Cooling water has to sweep the whole wall of a vacuum furnace's chamber instead of running straight from inlet to outlet, and three of these parts in each furnace, 120 a year, steer it up and down on its way round. The water space is 299 mm high and 11 mm wide, between a 4 mm shell of 304 stainless steel, 308 mm across outside, and a jacket that is slid over it later. Seen from above, with angles about the chamber's axis, water enters low at 106° and leaves high at 118°, with a full-height wall between them at 112°; the parts stand on the floor at 40° and 200° and hang from the top at 320°, in water at 2 to 3 bar from a tube of 6 mm bore.

Each baffle only has to block most of the height and leave a way past one end. A strip of 4 mm 304 plate does that, sawn to size and welded to the shell, which is of the same steel. It needs no other machining.

At 245 mm long it leaves 299 - 245 = 54 mm open. That passage is 54 × 11 = 594 mm², against 28 mm² in the feed tube, so it doesn't throttle the flow. The water must rise over the first baffle, dive under the second and rise over the third.

The strip is 10.5 mm wide in the 11 mm space, so the jacket still slides over it. The 0.5 mm slit leaks a little: 0.5 × 245 = 123 mm², about a fifth of the open end, which I accept. Its thickness of 4 mm equals the shell's, so both sides of the weld take up heat alike.

CAD program (build123d, mm):

```python
"""Baffle."""

from build123d import *

BAFFLE_L = 245
BAFFLE = (10.5, 4)


def raised(sketch, z0, z1, on=None, mode=Mode.ADD):
    """Extrudes a sketch from z0 to z1 of a place."""
    plane = Plane(on or Location()).offset(z0)
    extrude(plane * sketch, amount=z1 - z0, dir=plane.z_dir, mode=mode)


def pad(size, z0, z1, points=((0, 0),), r=0, on=None, mode=Mode.ADD):
    with BuildSketch() as s:
        with Locations(*points):
            RectangleRounded(*size, r) if r else Rectangle(*size)
    raised(s.sketch, z0, z1, on, mode)


length = BAFFLE_L

with BuildPart() as p:
    pad(BAFFLE, 0, length, [(BAFFLE[0] / 2, 0)])

result = p.part
```
